- Keeps two linear ball bushes apart in one bore of a sliding carriage, so that neither can creep inward.
- The bore is 32 mm in diameter and 100 mm long, right through the carriage.
- A bush sits at each end, flush with the carriage's face: 32 mm outside, 42 mm long, with a seal round the shaft. Small washers on the end faces keep the bushes from coming out.
- A ground 20 mm shaft runs through everything and must touch only the bushes.
- Worst load: 483 N lengthwise, if a bush seizes while the air cylinder pushes.
- Runs dry, at 15 to 30 °C.
- Four go into each machine, 80 a year.

Two 42 mm bushes leave 16 mm between them in the 100 mm bore. The spacer is 15.7 mm long. The missing 0.3 mm covers the saw's tolerance: a spacer over 16 mm would push a bush out past the carriage's face and against its washers.

Aluminium tube of 31.75 mm outside diameter drops into the 32 mm bore without machining, so each piece only needs sawing and deburring. Tumbling takes off the burrs, which could otherwise get into the balls.

The 3 mm wall leaves a 25.75 mm bore, almost 3 mm clear of the shaft all round. The ring bears on the outer part of each bush and stays away from the seal.

If a bush seizes, 483 N over the ring's 271 mm² gives 1.8 MPa, which is very little for 6061.

CAD program (FreeCAD, mm):

```python
"""Bush spacer."""

import FreeCAD as App
import Part
from FreeCAD import Vector

CARRIAGE_Z = (1310, 1410)
LIFT_BUSH_L = 42
BUSH_SPACER_D = 31.75
BUSH_SPACER_WALL = 3
outside = BUSH_SPACER_D
bore = BUSH_SPACER_D - 2 * BUSH_SPACER_WALL
length = CARRIAGE_Z[1] - CARRIAGE_Z[0] - 2 * LIFT_BUSH_L - 0.3

ring = Part.makeCylinder(outside / 2, length).cut(Part.makeCylinder(bore / 2, length))

result = ring
Part.show(result)
```
